On one side of a robot's wrist this part is the trunnion on which the wrist tilts, and it also houses the bearing of a small bevel gear's shaft on the same axis. Heights count outward from the wrist's flat side face. That face has a 50 mm bore and six M4 threads on a 60 mm circle. A 70 × 90 × 10 mm support bearing sits at 4 to 14 mm, and an 8 × 22 × 11 mm shaft bearing, sealed on both sides, at 11 to 22. The gear is 27 mm across up to 1 mm, with an 18 mm hub up to 10. A 69 mm pulley, driven by a belt from the forearm, turns from 24 mm upward. The support carries about 500 N, and grease must stay in. One is needed for each of 400 robots a year.

Both bearings must share the tilt axis, or the pulley's belt would tighten and slacken as the wrist tilts. So one turned piece carries both seats and the 50 mm pilot, all cut in one chucking.

At 500 N strength is no issue and weight at the wrist is, so it is aluminium; 7075 gives firm seats for the pressed bearings.

The 70 mm seat is 0.02 mm over size for the support bearing's inner ring, which stops against a 75 mm collar. The shaft bearing goes in from the gear's side, up to a 19 mm lip at the top. The boss round it is 28 mm across, a 3 mm wall, and ends at 23.4 mm, 0.6 mm short of the pulley.

Six M4 screws pass through the collar, and their heads stay 3 mm under the pulley. The inside opens to 44 mm round the gear. Sealant on the flat face and the shaft bearing's own seals keep the grease in.

CAD program (FreeCAD, mm):

```python
"""Bevel cartridge. Its z counts outward from the wrist's middle; the wrist's flat side face is at z = 54."""

import math
import FreeCAD as App
import Part
from FreeCAD import Vector

FIT = 0.04
TIGHT = 0.02
CLEAR = {3: 3.4, 4: 4.5, 5: 5.5, 6: 6.6, 8: 9, 10: 11, 14: 15.5}
CUT_ABOVE = 0.5
DOUBLE_ROW = (8, 22, 11)
BEARING_6814 = (70, 90, 10)
SUPPORT_Y = 58
WRIST_HALF = 54
PINION_TEETH = 13
GEAR_TEETH = 69
MODULE = 1
PINION_Y = MODULE * (PINION_TEETH + GEAR_TEETH) / 2
MITRE_BACK = 23
CHAMBER_D = 50
CARTRIDGE_PCD = 60
SHIM_T = 1


def polar(r, angle):
    return r * math.cos(math.radians(angle)), r * math.sin(math.radians(angle))


def ring(pcd, count, first=0):
    return [polar(pcd / 2, first + 360 * k / count) for k in range(count)]


def turned(profile):
    """A profile of (diameter, level) points, revolved about z."""
    points = [Vector(d / 2, 0, z) for d, z in profile]
    face = Part.Face(Part.makePolygon(points + points[:1]))
    return face.revolve(Vector(0, 0, 0), Vector(0, 0, 1), 360)


def stepped(*steps):
    """The points of a stepped contour: each step is (diameter, from, to)."""
    return [p for d, a, b in steps for p in ((d, a), (d, b))]


def lathe_profile(outside, inside, edge=0.3):
    """A closed profile from two rising lists of steps, with its outer corners broken."""
    points = stepped(*outside) + stepped(*inside)[::-1]
    out = []
    for a, b, c in zip(points[-1:] + points[:-1], points, points[1:] + points[:1]):
        back = Vector((a[0] - b[0]) / 2, a[1] - b[1], 0)
        on = Vector((c[0] - b[0]) / 2, c[1] - b[1], 0)
        if on.cross(back).z > 1e-9 and min(back.Length, on.Length) > 2.2 * edge:
            for w in (back, on):
                w.normalize()
                out.append((b[0] + 2 * edge * w.x, b[1] + edge * w.y))
        else:
            out.append(b)
    return out


SUPPORT_TOP = SUPPORT_Y + BEARING_6814[2]
BEVEL_BEARING = PINION_Y + MITRE_BACK + SHIM_T
CARTRIDGE_TOP, BEVEL_TOP = SUPPORT_TOP + 3, BEVEL_BEARING + DOUBLE_ROW[2]
CARTRIDGE = lathe_profile(
    [(CHAMBER_D - FIT, WRIST_HALF - 2, WRIST_HALF), (BEARING_6814[0] + TIGHT, WRIST_HALF, SUPPORT_TOP), (75, SUPPORT_TOP, CARTRIDGE_TOP), (28, CARTRIDGE_TOP, BEVEL_TOP + 1.4)],
    [(44, WRIST_HALF - 2, 58), (30, 58, BEVEL_BEARING), (DOUBLE_ROW[1] - TIGHT / 2, BEVEL_BEARING, BEVEL_TOP), (19, BEVEL_TOP, BEVEL_TOP + 1.4)])

holes = [
    Part.makeCylinder(CLEAR[4] / 2, CARTRIDGE_TOP - WRIST_HALF + 0.5 + CUT_ABOVE, Vector(x, y, WRIST_HALF - 0.5))
    for x, y in ring(CARTRIDGE_PCD, 6, 30)
]

result = turned(CARTRIDGE).cut(holes)
Part.show(result)
```
